A bent steel rod, 12 mm in diameter before it is painted, carries the air hose of a robot out over its forearm. At the rod's end a guide must hold the hose parallel to the rod, with its axis 26 mm above the rod's and a plastic bush round it. That bush has a 27.9 mm seat and snaps into a part 16 mm thick; its flange is 32 mm across. As the wrist turns, the hose tugs at the guide with perhaps 50 N. The guide must be adjustable along the rod and stay where it is set, in coolant mist. 300 a year are wanted.

The guide is two parallel holes in a plate, so it is milled from 16 mm 6061, the thickness that the bush snaps over. No moulding or casting tool pays for so small a part.

The bush's hole is 28 mm, with a rim of 4 mm round it: an outer radius of 18 mm, which also backs the 32 mm flange. From there the outline narrows towards the rod. About 7 mm of metal remain beside the rod's hole and 6 mm between the two holes, ample for 50 N.

The rod's hole is 12.3 mm. Paint adds 0.06 to 0.08 mm a side and brings the rod to as much as 12 + 2 x 0.08 = 12.16 mm. A hole of 12.1 mm, which suits bare steel, would jam on it; this one leaves at least 12.3 - 12.16 = 0.14 mm, so the guide slides by hand. An M5 screw from below then fixes the guide. Its thread runs through the 5.85 mm under the rod's hole, which gives 5.85 / 0.8 = 7 turns. The underside is flat there, so the drill starts square. The piece is anodised.

The model, in build123d:

```python
"""Hose guide. The origin is on the rod's axis; z runs along the rod, and y points up to the hose."""

import math
from typing import NamedTuple
from build123d import *

CUT = Mode.SUBTRACT
NEAR = Rot(90, 0, 0)


class Holes(NamedTuple):
    """Like holes. Each place lies on the face where the screw bears or enters, with z out of the metal."""
    places: list
    d: float
    depth: float
    kind: str = "clear"  # clear (drilled through), blind, tap, tap through, ream
    seat: tuple = ()  # counterbore or spot face: diameter, height above the place
    pointed: bool = False  # it ends in the drill's cone


def up(z):
    return Pos(0, 0, z)


STAY_D = 12
STAY_PLAY = 0.3  # what the rod's hole is larger than the bare rod; paint takes up to 0.16 of it
GUIDE = (36, 56, 16)
GUIDE_HOLE = 28
GUIDE_UP = 26
GUIDE_SIDE = [(0, GUIDE_UP, GUIDE[0] / 2), (-7, -7, 5), (7, -7, 5)]
GUIDE_TAP = Holes([Pos(0, -12, GUIDE[2] / 2) * NEAR], 5, 12, "tap")


def outline(rounds, inset=0.0):
    """A closed line that runs anticlockwise round circles (x, y, radius), like a belt; a negative radius is a hollow corner."""
    rounds = [(x, y, r - inset) for x, y, r in rounds]
    ways = [math.atan2(b[1] - a[1], b[0] - a[0]) - math.acos((a[2] - b[2]) / math.dist(a[:2], b[:2])) for a, b in zip(rounds, rounds[1:] + rounds[:1])]
    on = lambda c, way: (c[0] + c[2] * math.cos(way), c[1] + c[2] * math.sin(way), 0)
    edges = []
    for k, c in enumerate(rounds):
        come, go = ways[k - 1], ways[k]
        turn = (go - come) % math.tau if c[2] > 0 else -((come - go) % math.tau)
        edges += [Edge.make_three_point_arc(on(c, come), on(c, come + turn / 2), on(c, go)), Edge.make_line(on(c, go), on(rounds[(k + 1) % len(rounds)], go))]
    return Wire(edges)


def prism(rounds, low, high, plane=Plane.XY, inset=0.0):
    return plane * Solid.extrude(Face(outline(rounds, inset)).moved(up(low)), (0, 0, high - low))


def rod(d, low, high, at=Location()):
    return Solid.make_cylinder(d / 2, high - low).moved(at * up(low))


def turned(points, at=Location()):
    """A half section (radius, z) turned about z."""
    return Solid.revolve(Face(Wire.make_polygon([(r, 0, z) for r, z in points])), 360, Axis.Z).moved(at)


def drill(*groups):
    """Cuts the holes from the piece that is being built."""
    for holes in groups:
        past = 2 * (holes.kind in ("clear", "tap through"))
        tools = [rod(holes.d, -holes.depth - past, 1.5, p) for p in holes.places]
        if holes.pointed:
            tools = [turned([(0, -holes.depth - 0.3 * holes.d), (holes.d / 2, -holes.depth), (holes.d / 2, 1.5), (0, 1.5)], p) for p in holes.places]
        if holes.seat:
            tools = [turned([(0, -holes.depth - past), (holes.d / 2, -holes.depth - past), (holes.d / 2, 0), (holes.seat[0] / 2, 0), (holes.seat[0] / 2, holes.seat[1]), (0, holes.seat[1])], p) for p in holes.places]
        add(tools, mode=CUT)


with BuildPart() as guide:
    add(prism(GUIDE_SIDE, 0, GUIDE[2]))
    Hole((STAY_D + STAY_PLAY) / 2)
    with Locations((0, GUIDE_UP)):
        Hole(GUIDE_HOLE / 2)
    drill(GUIDE_TAP)

result = guide.part
```
